One circuit board carries a palm-sized quadcopter's electronics on both faces. Dimensions are in mm from the craft's centre, x right, y toward the tail.

- Shell bosses, 2.4 diameter, pass through at (±10.7, -10) and (±9.5, 13.4). Faces 0.8 apart clamp the board there.
- The shell's outline passes (0, -13.3), (7.85, -11.2), the front motor, (9.7, 3.5), the rear motor, (5.4, 15.1) and (0, 16.3), mirrored. Its wall is up to 1 thick, relieved to radius 2.35 round the bosses.
- The tail opening is 9.3 wide.
- Motor axes: (±18.75, ±18.75). Stay 6 clear; leads climb there and arrive along the arms.
- On top, a switch 7.7 wide over its tabs has 0.75 pegs at (±1.5, 13.85).
- Underneath, a charge socket 7.65 wide has its mouth at y = 15.8.
- The motors draw 2.4 A together.
- 300,000 a year, dry rooms.

The clamp faces set the thickness: 0.8 mm FR4, a standard laminate that can be routed to this outline in panels.

The edge follows the shell 1.35 mm inside its outer line, which leaves about 0.35 mm to a 1 mm wall. Four short arms bring the solder points toward the motors. They stop 8.3 mm from the front axes and 7.1 mm from the rear ones, so the leads have room to climb.

The boss holes are 2.55 mm, 0.15 mm over the bosses. The edge alone would leave little board beside them, so it swells to a 2.1 mm radius round each. That leaves a ring 0.82 mm wide for clamping and tracks.

A tongue 8.8 mm wide carries switch and socket. It clears the tail opening by 0.25 mm a side and leaves 0.55 mm beside the switch's tabs. It ends at y = 15.6, 0.2 mm short of the socket's mouth, so the plug meets the socket first. Two 0.85 mm holes locate the switch's pegs.

CAD program (FreeCAD, mm):

```python
"""Flight board."""

import FreeCAD as App
import Part
from FreeCAD import Vector

ROTOR_PITCH = 37.5
POD = ROTOR_PITCH / 2
ARM_ANGLE = {-1: 45, 1: 35}  # from X, in front and behind: each pod faces along its arm
CORNERS = {"front left": (-1, -1), "front right": (1, -1), "rear right": (1, 1), "rear left": (-1, 1)}
RIM = [
    (0, -13.3, 12.8, 0, -9, 17.8, 2.4),
    (1.3, -13.1, 12.8, 1.3, -8.7, 17.7, 2.3),
    (4.5, -12.1, 12.8, 4.5, -7.4, 16.9, 1.8),
    (7.85, -11.2, 12.7, 7.9, -6.4, 15.4, 0.8),
    (10.7, -14.1, 12.7, 11, -11, 14.9, 0.7),
    (13.5, -16.7, 12.6, 14, -15.3, 14.3, 0.6),
    (16.6, -19.7, 12.6, 17.2, -19, 13.7, 0.6),
    (19.5, -16.4, 12.4, 19, -17.1, 13.5, 0.6),
    (16.6, -13.5, 12.6, 15.9, -14.3, 14.1, 0.6),
    (13.9, -9.8, 12.8, 12.7, -10.3, 14.8, 0.6),
    (11.6, -5.7, 13.1, 10.2, -6.1, 15.3, 0.7),
    (10.1, -1.5, 13.6, 8.6, -1.7, 15.7, 0.9),
    (9.7, 3.5, 14.1, 8.3, 3.5, 16, 1.1),
    (9.8, 8, 14.3, 8.7, 8.2, 16.1, 1.1),
    (10.3, 10.2, 14.4, 9.5, 10.7, 15.9, 0.8),
    (11.7, 11.5, 14.3, 11.1, 12.2, 15.5, 0.7),
    (15, 13.6, 13.5, 14.7, 14.2, 14.7, 0.6),
    (19.7, 16.3, 12.4, 19.4, 16.9, 13.5, 0.6),
    (17.7, 20, 12.2, 18, 19.3, 13.4, 0.6),
    (11.4, 17.3, 13.2, 11.9, 16, 14.9, 0.6),
    (5.4, 15.1, 14.2, 5.2, 13.8, 15.9, 0.6),
    (3.7, 15.9, 15.2, 3.3, 14.9, 17.4, 0.6),
    (2, 16.2, 17.1, 1.9, 15.5, 18.2, 0.6),
    (0, 16.3, 17.5, 0, 15.6, 18.3, 0.6),
]
RIM_CORNERS = (3, 6, 7, 17, 18, 20)
BOSSES = [(10.7, -10, -52), (9.5, 13.4, 35)]
CLIP_HALF = 4.8
BOARD_T = 0.8
BOARD_INSET = 1.35
BOARD_CORNER = 0.5
BOARD_HOLE = 2.55
BOARD_EAR_R = 2.1  # room for tracks round each boss
BOARD_TIP = {-1: 8.3, 1: 7.1}  # from the motor's axis, in front and behind
TONGUE_W, TONGUE_END = 8.8, 15.6  # it carries switch and socket out to the tail's face
SWITCH_Y = 13.85
PEG_PITCH = 3
PEG_HOLE = 0.85
Z = Vector(0, 0, 1)
PODS = {
    name: App.Placement(Vector(sx * POD, sy * POD, 0), App.Rotation(Z, sy * (90 - sx * (90 - ARM_ANGLE[sy]))))
    for name, (sx, sy) in CORNERS.items()
}  # +X points outward
BOSS_PLACES = [
    App.Placement(Vector(side * x, y, 0), App.Rotation(Z, side * turn)) for x, y, turn in BOSSES for side in (-1, 1)
]


def both_sides(half):
    """A row of points from the centre line round to the centre line, closed by its mirror image."""
    return [*half, *(Vector(-p.x, p.y, p.z) for p in half[-2:0:-1])]


def inward():
    """For each station of the rim, the step that moves it 1 mm inward."""
    ring = both_sides([Vector(*row[:2]) for row in RIM])
    normals = [Z.cross(b - a).normalize() for a, b in zip(ring, ring[1:] + ring[:1])]
    return [(normals[k - 1] + normals[k]) * (1 / (1 + normals[k - 1].dot(normals[k]))) for k in range(len(RIM))]


def rim_wire(half):
    """The closed outline through one point for each station of the rim, smooth from corner to corner."""
    ring, plan = both_sides(half), both_sides([Vector(*row[:2]) for row in RIM])
    count = len(ring)
    corners = [*RIM_CORNERS, *(count - k for k in RIM_CORNERS[::-1]), count + RIM_CORNERS[0]]
    edges = []
    for first, last in zip(corners, corners[1:]):
        run = [0.0]
        for k in range(first, last):
            run.append(run[-1] + (plan[(k + 1) % count] - plan[k % count]).Length)
        curve = Part.BSplineCurve()
        curve.interpolate(Points=[ring[k % count] for k in range(first, last + 1)], Parameters=run)
        edges.append(curve.toShape())
    return Part.Wire(edges)


def round_corners(wire, radius):
    """The closed flat wire with an arc of the given radius at each corner."""
    edges = wire.OrderedEdges
    ranges = [e.ParameterRange for e in edges]
    trims = [list(r) for r in ranges]
    arcs = []

    def beside(edge, u, side):
        return edge.valueAt(u) + Z.cross(edge.tangentAt(u)) * (side * radius)

    def slope(edge, u, side, h=1e-4):
        return (beside(edge, u + h, side) - beside(edge, u - h, side)) * (0.5 / h)

    for k, a in enumerate(edges):
        n = (k + 1) % len(edges)
        b = edges[n]
        # the ends that meet in this corner
        i, j = min(
            ((i, j) for i in (0, 1) for j in (0, 1)),
            key=lambda ij: (a.valueAt(ranges[k][ij[0]]) - b.valueAt(ranges[n][ij[1]])).Length,
        )
        s, t = ranges[k][i], ranges[n][j]
        along_a = a.valueAt(s + 0.01 * (ranges[k][1 - i] - s)) - a.valueAt(s)
        along_b = b.valueAt(t + 0.01 * (ranges[n][1 - j] - t)) - b.valueAt(t)
        side_a = 1 if Z.cross(a.tangentAt(s)).dot(along_b) > 0 else -1
        side_b = 1 if Z.cross(b.tangentAt(t)).dot(along_a) > 0 else -1
        # the arc's centre lies one radius from both edges
        for _ in range(20):
            gap = beside(b, t, side_b) - beside(a, s, side_a)
            if gap.Length < 1e-11:
                break
            da, db = slope(a, s, side_a), slope(b, t, side_b)
            det = da.cross(db).z
            s += gap.cross(db).z / det
            t += gap.cross(da).z / det
        centre = beside(a, s, side_a)
        start, end = a.valueAt(s), b.valueAt(t)
        middle = centre + (start + end - centre * 2).normalize() * radius
        arcs.append(Part.Arc(start, middle, end).toShape())
        trims[k][i], trims[n][j] = s, t

    rounded = []
    for edge, (first, last), arc in zip(edges, trims, arcs):
        rounded += [edge.Curve.toShape(first, last), arc]
    return Part.Wire(rounded)


# the outline follows the rim, swells round each boss, runs out to the tail and ends short of each pod
rim = rim_wire([Vector(*row[:2]) + step * BOARD_INSET for row, step in zip(RIM, inward())])
plan = Part.Face(rim).extrude(Vector(0, 0, BOARD_T))
ears = [Part.makeCylinder(BOARD_EAR_R, BOARD_T).transformed(place.toMatrix()) for place in BOSS_PLACES]
tongue = Part.makeBox(TONGUE_W, TONGUE_END, BOARD_T, Vector(-TONGUE_W / 2, 0, 0))
plan = plan.fuse(ears + [tongue]).removeSplitter()
pods = []
for name, (_, sy) in CORNERS.items():
    tip = BOARD_TIP[sy]
    pod = Part.makeBox(2 * tip, 2 * CLIP_HALF, 3 * BOARD_T, Vector(-tip, -CLIP_HALF, -BOARD_T))
    pods.append(pod.transformed(PODS[name].toMatrix()))
plan = plan.cut(pods).removeSplitter()

underside = [f for f in plan.Faces if f.CenterOfMass.z < BOARD_T / 4][0]
outline = round_corners(underside.OuterWire, BOARD_CORNER)
board = Part.Face(outline).extrude(Vector(0, 0, BOARD_T))

holes = [Part.makeCylinder(BOARD_HOLE / 2, 3 * BOARD_T, place.Base - Z * BOARD_T) for place in BOSS_PLACES]
for side in (-1, 1):
    holes.append(Part.makeCylinder(PEG_HOLE / 2, 3 * BOARD_T, Vector(side * PEG_PITCH / 2, SWITCH_Y, -BOARD_T)))

result = board.cut(holes)
Part.show(result)
```
